- Seals the dirty-air joint between a robot vacuum's removable dust bin and its fixed suction throat, at up to 1,800 Pa below the room's pressure.
- Datum: the middle of the joint, on the throat's face; x across, z up.
- Throat side: a flat steel frame, 84 x 18 mm outside, with an opening of 61.6 x 12.6 mm. Two screw heads, 4.2 mm across and 1.8 mm proud, stand at x = ±37.5 mm.
- Bin side: a smooth wall with an inlet of 60 x 11 mm, corner radius 2 mm. With the bin latched it stands 3.6 mm off the frame at the top of the joint and 3.8 mm at the foot.
- While the bin is being shut it goes 0.6 mm further in.
- The part must leave with the bin, and survive being shut daily amid grit.
- 50,000 a year.

The bin meets the throat square on, so a flat face seal works and nothing has to slide. Soft foam takes up the uneven 3.6 to 3.8 mm gap.

Foam 5 mm thick is squeezed by 23 to 27 per cent when latched, and by 35 to 39 per cent at the end of the push. A 4 mm sheet would keep only 0.2 mm of squeeze at the foot, too little for moulding tolerances.

The window matches the inlet, 60 x 11 mm, so no edge stands in the air's way. The ring is 4 mm wide, which makes it 68 x 19 mm outside. It bears on the steel for about 2.7 mm above and below the opening and 3.2 mm at the ends. Its ends stop at x = ±34 mm, 1.4 mm short of the screw heads.

It is die-cut from sheet and glued to the bin, so it comes out with it and can be wiped.

The part in FreeCAD (millimetres):

```python
"""Inlet gasket. x runs across and y up, from an origin on the floor, 43 below the middle of the joint; z runs from the bin's wall toward the throat."""

import FreeCAD as App
import Part
from FreeCAD import Vector

ROLLER_Z = 19
THROAT_X = 30
THROAT_Z = (13.5, 24.5)
THROAT_RISE = 5
GASKET_T = 5
WINDOW_SEAL = 4
INLET = (-THROAT_X, THROAT_X, *[ROLLER_Z + THROAT_RISE + z for z in THROAT_Z])


def rect(x0, x1, y0, y1, r):
    """A rectangle between two x and two y, with corners of radius r."""
    centres = [(x1 - r, y1 - r), (x0 + r, y1 - r), (x0 + r, y0 + r), (x1 - r, y0 + r)]
    arcs = [Part.makeCircle(r, Vector(x, y, 0), Vector(0, 0, 1), 90 * i, 90 * (i + 1))
            for i, (x, y) in enumerate(centres)]
    edges = []
    for arc, following in zip(arcs, arcs[1:] + arcs[:1]):
        edges += [arc, Part.makeLine(arc.Vertexes[-1].Point, following.Vertexes[0].Point)]
    return Part.Face(Part.Wire(edges))


def window_gasket(x0, x1, z0, z1, width, thickness=GASKET_T):
    # y of the piece is the height above the floor
    pad = rect(x0 - width, x1 + width, z0 - width, z1 + width, 3).extrude(Vector(0, 0, thickness))
    pocket = rect(x0, x1, z0, z1, 1.5).extrude(Vector(0, 0, thickness))
    return pad.cut(pocket)


result = window_gasket(*INLET, WINDOW_SEAL)
Part.show(result)
```
